- Carries a robot's camera head on its neck servo and turns with it, 90 degrees to each side.
- Datum: the face of the servo horn, 18 mm across, with M2 threads on a 14 mm circle.
- The chest's top panel begins 4 mm above the horn and is 3 mm thick, with an 11 mm hole on the axis. The stem is fitted to the horn first and comes up through that hole. Behind the axis, a spacer under the panel reaches down past the horn's face and curves round it with a bore of 20.2 mm.
- Head: a socket of 8.2 mm bore whose blind end rests 22 mm above the horn. An M2 screw enters from behind, 18 mm above the horn, and must lock the head against turning.
- If the robot comes to rest on its head, 30 N pushes sideways 39.5 mm above the horn.
- A short length stays in view. One a year.

The tight spot is the 4 mm under the top panel, which has to hold a flange and its screw heads. A 2 mm flange with 1.6 mm heads leaves 0.4 mm.

Flange and stem are turned in one from 6061 aluminium. The stem is 8 mm across, which fits the head's socket, clears the panel's hole by 1.5 mm all round and leaves room for the screw heads beside it. Resting on the head bends it with 30 N x 37.5 mm just above the flange: 1,125 / 50 = 22 MPa, which is little for this metal.

The flange is 19 mm wide, which clears the spacer's bore by 0.6 mm, with four holes on the horn's circle. An M2 cross hole 18 mm up is threaded right through, so the head's screw pulls tight and also keys the head to the stem. The top edge is bevelled 0.5 mm to find the socket. Black anodising suits the part that shows.

The model, in CadQuery:

```python
"""Neck stem."""

import cadquery as cq

HORN_D = 18
HORN_CIRCLE = 14
SHEET = 2
M2 = 2
M2_CLEAR = 2.4
STEM_D, STEM_L, STEM_PIN_Z = 8, 22, 18

stem = (
    cq.Workplane("XY")
    .circle(HORN_D / 2 + 0.5)
    .extrude(SHEET)
    .union(cq.Workplane("XY").circle(STEM_D / 2).extrude(STEM_L).faces(">Z").chamfer(0.5))
)
stem = stem.cut(
    cq.Workplane("XY")
    .polarArray(HORN_CIRCLE / 2, 45, 360, 4)
    .circle(M2_CLEAR / 2)
    .extrude(SHEET)
)
stem = stem.cut(
    cq.Workplane("XZ", origin=(0, 0, STEM_PIN_Z))
    .circle(M2 / 2)
    .extrude(STEM_D, both=True)
)

result = stem
```
